- Insulating front of a 30 A locking receptacle: admits the plug, holds it and keeps five terminals apart.
- Datum: flange front and axis; angles anticlockwise from the front.
- Plug: 1.8 mm blades on a 25.4 mm circle, entering at 16-80°, 122-173°, 213-253° and 297-351°, the first with an inward key at 80°; 4.8 mm centre pin. It turns clockwise up to 25°, and its hooks pass at depth 6.
- Terminals: plates 15 × 2 mm, front edge at depth 29.8, outer face at radius 22.2 (45°, 135°, 225°, 315°) and 7 (180°). Screw axes at depth 43; the outer four's 8.6 mm collars are to be trapped.
- Contacts: from each outer plate an outer and an inner leaf of 1 mm strip, up to 10.4 mm wide, reach forward and take the blade between them; on the ground's plate a socket takes the pin. Each screw carries a 13 mm square clamp on the plate's inner side.
- Casing: 53.2 mm bore, 0.6° draft; seat at depth 51.2; 4.6 mm wide rib at 0° behind depth 38.3.
- Two blind nuts at radius 21, 90° and 270°: head 7 × 1.2, neck 5.7, length 12.
- Pull 180 N; 50,000 a year.

Everything here opens either to the face or to the rear, so the carrier can be moulded in flame-rated nylon with a straight pull, parted at a step at depth 12.

The slots are 2.6 mm wide, with sloped mouths. A collar round each reaches to depth 6 and runs 11° past the slot's end. With 45 N a blade on 2.4 × 1.8 mm, it bears about 10 MPa.

Behind the face, a 16.2 mm tube encloses the ground socket and dividers part the poles. Two guides at each pole end in notches with 0.15 mm of play round the plate, and a rib forms the ledge under its front edge.

The rear wall stops at the screws' axes. Half-round seats there hold the outer four collars behind 7 mm channels, which they cannot pass but a screwdriver can. Two bosses run back to the casing's seat, so the body screws pull on straight columns.

CAD program (FreeCAD, mm):

```python
"""Carrier."""

from math import asin, cos, degrees, radians, sin, tan

import FreeCAD as App
import Part
from FreeCAD import Vector

DRAFT, CORE_DRAFT, PLAY, ROOT_R, FIELD_DEEP = 0.6, 1, 0.2, 0.5, 0.2
SLOPE, CORE_SLOPE = tan(radians(DRAFT)), tan(radians(CORE_DRAFT))
SLEEVE_D = 56.6
BORE_D = 53.2
FLOOR = 51.2
GROOVE_FRONT = 40
CASING_T = (SLEEVE_D - BORE_D) / 2
FACE_D, FACE, FACE_EDGE = 50.8, -0.5, 0.8
DISH_D, DISH_DEEP, HUB_D, PIN_HOLE, PIN_MOUTH = 30, 0.6, 12.2, 5.6, 6.4
SLOT_IN, SLOT_OUT, MOUTH_DEPTH, MOUTH_ANGLE = 11.4, 14, 0.7, 20
SLOTS = {"W": (16, 80), "Z": (122, 173), "Y": (213, 253), "X": (297, 351)}
KEY_L, KEY_W, KEY_ANGLE = 3.8, 2.9, 45
FIELD_RING, RATING_FIELD, MARK_FIELD = (17.6, 23.4), (112, 246), (293, 309)
BODY_SCREW_R, COUNTERBORE_D, NUT_SEAT = 21, 7.3, 3.8
FACE_BACK, LOCK_DEPTH, LIP, LANDS = 2.3, 6, 1.4, (11, 6)  # degrees of wall past a slot's ends; the blade hooks behind the first
ROOM_R, WALL_R, BOSS_D, BOSS_HOLE, KEYWAY_W = 23.4, 24.8, 8.6, 4, 4.8
DIVIDERS = ((355, 10.8), (100, 10.8), (180, 24.5), (267, 18))  # angle and reach; the neutral's two stop short of the blades' path
RIB_T, STOP_R, STOP_END = 1.8, 17.3, 9.5
GUIDE_SIDE, GUIDE_R, GUIDE_KNEE, GUIDE_ROOT, GUIDE_PLAY = 6, 14.1, 16.5, 4.5, 0.15
STEP_DEPTH, STEP_PLAY = 12, 0.25  # behind this step the carrier fills the casing's bore
GATE_R = 25.6  # the gate lies on a flat behind the step, 0.85 clear of the casing's bore
TUBE_D, SOCKET_D, SOCKET_FRONT = 16.2, 13.2, 3.2
POLES, GROUND_ANGLE = {"W": 45, "X": 315, "Y": 225, "Z": 135}, 180
SCREW_DEPTH = 43
PLATE_R = 22.2
PLATE_W = 15
PLATE_T = 2
PLATE_FRONT = 29.8
GROUND_PLATE_R = 7
CLAMP_W = 13
GUIDE_END = SCREW_DEPTH - CLAMP_W / 2 - PLAY
COLLAR_D = 8.6
COLLAR_TOP = 1.6
END_PLAY = 0.7
WEB_R = GROUND_PLATE_R - PLATE_T
CHANNEL_W = 7
NUT_NECK_D = 5.7
NUT_GRIP = 0.03
NUT_L = 12
NUT_END = NUT_SEAT + NUT_L + PLAY
BODY_SCREWS = [(0, BODY_SCREW_R), (0, -BODY_SCREW_R)]
TERMINALS = [*[(angle, PLATE_R) for angle in POLES.values()], (GROUND_ANGLE, GROUND_PLATE_R)]

ORIGIN, AXIS = Vector(0, 0, 0), Vector(0, 0, 1)


def radial(angle, r, radius, length):
    """A cylinder along a terminal screw, from radius r outward."""
    return Part.makeCylinder(radius, length, polar(r, angle) - AXIS * SCREW_DEPTH, polar(1, angle))


def polar(r, angle):
    return Vector(r * cos(radians(angle)), r * sin(radians(angle)), 0)


def bore_r(depth):
    return BORE_D / 2 - depth * SLOPE


def carrier_r(depth):
    return bore_r(STEP_DEPTH) - STEP_PLAY - (depth - STEP_DEPTH) * CORE_SLOPE


def rims(shape, depth):
    """The full circles at that depth."""
    return [edge for edge in shape.Edges if len(edge.Vertexes) == 1 and abs(edge.Vertexes[0].Z + depth) < 1e-6]


def pin(d, front, rear, slope=SLOPE):
    """A round boss or hole between two depths, of diameter d at its front and drafted from there."""
    long = rear - front
    return Part.makeCone(d / 2 - long * slope, d / 2, long, Vector(0, 0, -rear), AXIS)


def bar(angle, inner, outer, width, front, rear, slope=SLOPE):
    """A block between two radii and two depths, of full size at its front and drafted from there."""
    inset = (rear - front) * slope
    side = width / 2
    block = Part.makeWedge(
        inner, front, -side, -side + inset, inner + inset,
        outer, rear, side, side - inset, outer - inset,
    )
    # The wedge tapers along y, which becomes the depth
    return block.rotated(ORIGIN, Vector(1, 0, 0), -90).rotated(ORIGIN, AXIS, angle)


def drafted(outline, start, end, draft=DRAFT):
    """An outline extruded from one depth to another with sharp corners; it narrows if the draft is positive."""
    inset = abs(end - start) * tan(radians(draft))
    far = outline.makeOffset2D(-inset, join=2)
    return Part.makeLoft([outline.translated(Vector(0, 0, -start)), far.translated(Vector(0, 0, -end))], True)


def arc(r, first, last):
    return Part.makeCircle(r, ORIGIN, AXIS, first, last)


def sector(inner, outer, first, last):
    """A piece of a ring."""
    return Part.Wire([
        arc(outer, first, last),
        Part.makeLine(polar(outer, last), polar(inner, last)),
        arc(inner, first, last),
        Part.makeLine(polar(inner, first), polar(outer, first)),
    ])


def slots():
    """The four blade slots; the neutral's has the key."""
    first, last = SLOTS["W"]
    key_side = SLOT_OUT * sin(radians(last - KEY_ANGLE)) - KEY_W
    key_end = KEY_ANGLE + degrees(asin(key_side / SLOT_IN))  # where the key's side meets the slot's inner wall
    corners = [key_place().multVec(Vector(-KEY_L, y, 0)) for y in (0, -KEY_W)]
    neutral = Part.Wire([
        arc(SLOT_OUT, first, last),
        Part.makeLine(polar(SLOT_OUT, last), corners[0]),
        Part.makeLine(corners[0], corners[1]),
        Part.makeLine(corners[1], polar(SLOT_IN, key_end)),
        arc(SLOT_IN, first, key_end),
        Part.makeLine(polar(SLOT_IN, first), polar(SLOT_OUT, first)),
    ])
    return [neutral, *[sector(SLOT_IN, SLOT_OUT, *SLOTS[name]) for name in ("Z", "Y", "X")]]


def key_place():
    return App.Placement(polar(SLOT_OUT, SLOTS["W"][1]), App.Rotation(AXIS, KEY_ANGLE))


def guides():
    """The two walls beside one pole's leaves, thickened where they take its plate's edges."""
    wall = [
        (0, GUIDE_SIDE),
        (WALL_R, GUIDE_SIDE),
        (WALL_R, GUIDE_SIDE + GUIDE_ROOT),
        (GUIDE_KNEE, GUIDE_SIDE + RIB_T),
        (0, GUIDE_SIDE + RIB_T),
        (0, GUIDE_SIDE),
    ]
    guide = (
        drafted(Part.makePolygon([Vector(x, y, 0) for x, y in wall]), FACE_BACK, GUIDE_END)
        .common(pin(2 * WALL_R, FACE_BACK, GUIDE_END))
        .cut(pin(2 * GUIDE_R, FACE_BACK, GUIDE_END, -SLOPE))
    )
    return [guide, guide.mirror(ORIGIN, Vector(0, 1, 0))]


profile = [
    (0, -FACE),
    (0, -SCREW_DEPTH),
    (carrier_r(SCREW_DEPTH), -SCREW_DEPTH),
    (carrier_r(STEP_DEPTH), -STEP_DEPTH),
    (FACE_D / 2 + (STEP_DEPTH - FACE) * SLOPE, -STEP_DEPTH),
    (FACE_D / 2, -FACE),
    (DISH_D / 2, -FACE),
    (DISH_D / 2 - DISH_DEEP, -FACE - DISH_DEEP),
    (HUB_D / 2 + DISH_DEEP, -FACE - DISH_DEEP),
    (HUB_D / 2, -FACE),
    (0, -FACE),
]
carrier = Part.Face(Part.makePolygon([Vector(x, 0, z) for x, z in profile])).revolve(ORIGIN, AXIS, 360)
carrier = carrier.makeFillet(FACE_EDGE, rims(carrier, FACE))

# A flat over the upper boss leaves room for the gate's vestige
carrier = carrier.cut(bar(90, GATE_R, GATE_R + CASING_T, FACE_D, STEP_DEPTH, SCREW_DEPTH, -SLOPE))

# Room behind the face
room = pin(2 * ROOM_R, FACE_BACK, SCREW_DEPTH, -CORE_SLOPE)
carrier = carrier.cut(room.makeFillet(ROOT_R, rims(room, FACE_BACK)))

# A collar round each slot, which the blade hooks behind
for first, last in SLOTS.values():
    collar = Part.Face(sector(SLOT_IN - LIP, SLOT_OUT + LIP, first - LANDS[0], last + LANDS[1]))
    collar = collar.translated(Vector(0, 0, -FACE_BACK)).extrude(Vector(0, 0, FACE_BACK - LOCK_DEPTH))
    carrier = carrier.fuse(collar)
key_collar = Part.makeBox(
    2 * KEY_L + LIP, KEY_W + 2 * LIP, LOCK_DEPTH - FACE_BACK, Vector(-2 * KEY_L, -KEY_W - LIP, -LOCK_DEPTH)
)
upright = [edge for edge in key_collar.Edges if abs(edge.Vertexes[0].Z - edge.Vertexes[1].Z) > 1]
key_collar = key_collar.makeFillet(LIP, upright)
key_collar.Placement = key_place()
key_collar = key_collar.common(
    Part.makeCylinder(SLOT_OUT + LIP, LOCK_DEPTH - FACE_BACK, Vector(0, 0, -LOCK_DEPTH))
)
carrier = carrier.fuse(key_collar)

# Ground tube, which also stops the inner leaves; dividers between the poles; a ledge under the ground's plate
carrier = carrier.fuse(pin(TUBE_D, FACE_BACK, PLATE_FRONT))
for angle, reach in DIVIDERS:
    carrier = carrier.fuse(bar(angle, 0, reach, RIB_T, FACE_BACK, PLATE_FRONT))
socket = pin(SOCKET_D, SOCKET_FRONT, PLATE_FRONT, -SLOPE).cut(
    bar(GROUND_ANGLE, WEB_R, WEB_R + SOCKET_D, RIB_T, SOCKET_FRONT, PLATE_FRONT)
)
carrier = carrier.cut(socket)

# At each pole, a rib stops the outer leaf and rises to a ledge under the plate
for inner, end in ((STOP_R, STOP_END), (PLATE_R - PLATE_T + PLAY, PLATE_FRONT)):
    for angle in POLES.values():
        carrier = carrier.fuse(bar(angle, inner, WALL_R, RIB_T, FACE_BACK, end))

# Two guides hold the plate in notches; their inner edges keep the plug from tilting
walls = guides()
for angle in POLES.values():
    for wall in walls:
        carrier = carrier.fuse(wall.rotated(ORIGIN, AXIS, angle))
for angle, r in TERMINALS[:4]:
    carrier = carrier.cut(
        bar(
            angle, r - PLATE_T - GUIDE_PLAY, r + GUIDE_PLAY, PLATE_W + 2 * GUIDE_PLAY,
            PLATE_FRONT, GUIDE_END, -SLOPE,
        )
    )

# Keyway for the casing's rib; seats that trap the screws' collars; notches for the screwdriver
keyway_front = GROOVE_FRONT - CASING_T - PLAY
carrier = carrier.cut(bar(0, 0, FACE_D, KEYWAY_W, keyway_front, keyway_front + SCREW_DEPTH, -SLOPE))
for angle, r in TERMINALS:
    carrier = carrier.cut(radial(angle, r, COLLAR_D / 2 + 2 * PLAY, COLLAR_TOP + END_PLAY))
    carrier = carrier.cut(radial(angle, r, CHANNEL_W / 2, FACE_D))

# Bosses for the body screws; they bear on the casing's floor
for angle in (90, 270):
    carrier = carrier.fuse(bar(angle, BODY_SCREW_R, WALL_R, BOSS_D + 2 * PLAY, FACE_BACK, SCREW_DEPTH))
for x, y in BODY_SCREWS:
    place = Vector(x, y, 0)
    carrier = (
        carrier.fuse(pin(BOSS_D, FACE_BACK, FLOOR).translated(place))
        .cut(pin(COUNTERBORE_D + 2 * CORE_SLOPE, FACE - 1, NUT_SEAT, CORE_SLOPE).translated(place))
        .cut(pin(NUT_NECK_D - NUT_GRIP, NUT_SEAT, NUT_END).translated(place))
        .cut(pin(BOSS_HOLE, NUT_END, FLOOR, -SLOPE).translated(place))
    )

# Face: blade slots, ground hole, and the fields for rating and approval marks
for slot in slots():
    carrier = carrier.cut(drafted(slot, LOCK_DEPTH, FACE, -DRAFT))
    carrier = carrier.cut(drafted(slot, MOUTH_DEPTH, FACE, -MOUTH_ANGLE))
carrier = carrier.cut(Part.makeCylinder(PIN_HOLE / 2, SOCKET_FRONT - FACE, Vector(0, 0, -SOCKET_FRONT)))
carrier = carrier.cut(pin(PIN_MOUTH, FACE, FACE + (PIN_MOUTH - PIN_HOLE) / 2, 1))
inner, outer = FIELD_RING
for field, round_ends in ((RATING_FIELD, RATING_FIELD), (MARK_FIELD, MARK_FIELD[:1])):
    ends = []
    for angle, turn in zip(field, (-90, 90)):
        start, end = polar(inner, angle), polar(outer, angle)
        if angle in round_ends:
            tip = polar((inner + outer) / 2, angle) + polar((outer - inner) / 2, angle + turn)
            ends.append(Part.Arc(start, tip, end).toShape())
        else:
            ends.append(Part.makeLine(start, end))
    outline = Part.Wire([arc(outer, *field), ends[1], arc(inner, *field), ends[0]])
    recess = Part.Face(outline).translated(Vector(0, 0, -FACE)).extrude(Vector(0, 0, -FIELD_DEEP))
    carrier = carrier.cut(recess)

result = carrier.removeSplitter()
Part.show(result)
```
